Four of these join a breaker truck's frame to the wheeled tray below it. They stand on a rectangle of 520 × 275 mm. Heights are z, with the rails at z 4.

The tray is 3 mm sheet with its underside at z 8, and has a 24 mm hole at each place. The frame's feet are flat, with their underside at z 48; each is 12 mm thick and tapped M12 right through.

An M12 × 30 socket screw goes up into each foot from below, with an 18 mm spring washer, 2.5 mm thick. Its head is 18 mm across and 12 mm high. Nothing may hang below the tray here, and the screw should use the foot's full thread.

About 120 kg rests on the four, some 300 N each. If the truck jams while being racked, 6.7 kN passes sideways between tray and frame, or 1.7 kN each. Indoor use; 6,000 a year.

The post fills the 37 mm between tray and frame and hides the screw inside itself. It is turned and bored from mild-steel bar.

A 23.8 mm spigot, 3 mm long, centres it in the tray's hole and ends flush underneath. The 28 mm body stands on the tray's floor, is welded there, and is zinc-plated with the tray.

From below, a 19 mm bore lets in the 18 mm head and washer. It ends 15.5 mm under the frame, where the hole narrows to 13.5 mm. That depth sets the screw: 30 mm less 15.5 for the post and 2.5 for the washer leaves 12 mm, the foot's whole thread. The head ends 10 mm above the tray's underside.

In a jam, 1.7 kN at 37 mm bends the post's foot with 63 N m if the top gives no help. For a tube of 28/19 mm that is 63,000/1700 = 37 MPa, far below yield.

CAD program (build123d, mm):

```python
"""Foot post. Here z = 0 is the tray's floor, which lies at z 11 in the truck."""

from build123d import *

CASE_BOTTOM = 48
TRAY_BOTTOM = 8
TRAY_T = 3
TRAY_FLOOR = TRAY_BOTTOM + TRAY_T
POST_HOLE = 24
POST_TOP = 15.5


def outline(*corners):
    """A polygon; a third number rounds that corner."""
    with BuildSketch() as sketch:
        Polygon(*[c[:2] for c in corners], align=None)
        for c in corners:
            if len(c) == 3:
                fillet(sketch.vertices().sort_by_distance((c[0], c[1], 0))[0], c[2])
    return sketch.sketch


def half(*corners):
    """Half the section (radius, z) of a round piece."""
    return Plane.XZ * outline(*corners)


def turned(*corners):
    with BuildPart() as piece:
        revolve(half(*corners), Axis.Z)
    return piece.part


h, spigot = CASE_BOTTOM - TRAY_FLOOR, POST_HOLE / 2 - 0.1

result = turned((9.5, -TRAY_T), (spigot, -TRAY_T), (spigot, 0), (14, 0), (14, h, 0.5), (6.75, h), (6.75, h - POST_TOP), (9.5, h - POST_TOP))
```
